This piece holds the fixed end of a linear actuator that tilts a thruster under water.

Datum is the middle of its seat on a vertical frame plate, 15 mm thick. The plate has two 6.6 mm holes, 12 mm to either side of the datum, and a window that starts 13 mm above it. The actuator's eye turns about a horizontal cross axis, 34.1 mm aft of the plate and level with the datum. The eye is 20 mm across and takes an 8 mm pin. With its bush it fills the space from 5.5 mm on one side of the centre plane to 4.5 on the other. The actuator's body, 52 mm across, starts 16 mm aft of the pin.

The rod pushes or pulls with up to 3.9 kN, and swings between 3 and 8 degrees from level. The eye must not bind. Ten a year, in sea water.

A short block with a slot does the job: 45 x 40 x 24 mm, sawn from 6061-T6 flat bar, with one milled slot and holes cut in a jig. At ten a year nothing justifies a shaped bracket.

The slot is 10.3 mm wide and offset like the eye, so the bush has 0.1 mm on one side and 0.2 on the other. It ends 15 mm forward of the pin, which leaves over 4 mm beyond the eye as it swings. The block ends 10.9 mm aft of the pin, over 3 mm short of the actuator's body as it swings.

An 8 x 30 shoulder screw is the pin. It passes the near cheek and enters the far one, so it works in double shear: 3,900 / (2 x 50) = 39 MPa. Its M6 thread holds in the rest of the far cheek.

Two M6 threads, 17 mm deep, take the screws through the frame. They lie in line with the cheeks, clear of the slot. The height of 24 mm stays below the window.

The part in CadQuery (millimetres):

```python
"""Pitch anchor. Takes the pitch actuator's eye; the origin is the middle of the face on the cross frame."""

import math
import cadquery as cq

FRAME_X = 610
GIMBAL_X = 245
ARM_H = 40
PITCH_BALL, PITCH_SLANT = (42, -58), 5
EYE_PIN = (8, 30, 6)
ANCHOR_L, ANCHOR_H, ANCHOR_SCREW = 45, 24, 12
ACT_L = 290
EYE_R = 10
EYE_SLOT = (-5.6, 4.7)
PITCH = {3: 0.5, 4: 0.7, 5: 0.8, 6: 1, 8: 1.25, 10: 1.5}
SIDES = (1, -1)


def sin(angle):
    return math.sin(math.radians(angle))


def cos(angle):
    return math.cos(math.radians(angle))


def tapped(body, plane, points, size, depth, pitch=None):
    """Blind threads down from the points on the plane, with the tap drill's run-on."""
    pitch = pitch or PITCH[size]
    holes = cq.Workplane(plane).pushPoints(points)
    thread = holes.circle(size / 2).extrude(-depth)
    core = holes.circle(round(size - pitch, 1) / 2).extrude(-(depth + 2.5 * pitch))
    return body.cut(thread).cut(core)


def pin_seat(pin, width):
    """For a shoulder screw, down along -y from the origin: reamed through the near cheek and into the far one, and tapped from there on."""
    d, length, thread = pin
    core, run_on = d - 0.3, length + 1.1
    return (
        cq.Workplane("XY")
        .polyline([
            (0, 0),
            (d / 2, 0),
            (d / 2, -(length + 1)),
            (core / 2, -(length + 1)),
            (core / 2, -run_on),
            (thread / 2, -(run_on + 0.3 * (core - thread))),
            (thread / 2, -width),
            (0, -width),
        ])
        .close()
        .revolve(360, (0, 0, 0), (0, 1, 0))
    )


PITCH_PIVOT = (PITCH_BALL[0] + ACT_L * cos(PITCH_SLANT), PITCH_BALL[1] - ACT_L * sin(PITCH_SLANT))
ANCHOR_PIN_X = GIMBAL_X + PITCH_PIVOT[0] - FRAME_X

slot = (
    cq.Workplane("XY", origin=(ANCHOR_PIN_X + 1.5 * EYE_R - ANCHOR_L, EYE_SLOT[0], 0))
    .box(ANCHOR_L, EYE_SLOT[1] - EYE_SLOT[0], ANCHOR_H, centered=(False, False, True))
)

anchor = (
    cq.Workplane("XY", origin=(-ANCHOR_L / 2, 0, 0))
    .box(ANCHOR_L, ARM_H, ANCHOR_H)
    .cut(slot)
    .cut(pin_seat(EYE_PIN, ARM_H).translate((ANCHOR_PIN_X, ARM_H / 2, 0)))
)
anchor = tapped(anchor, "YZ", [(s * ANCHOR_SCREW, 0) for s in SIDES], 6, 17)

result = anchor
```
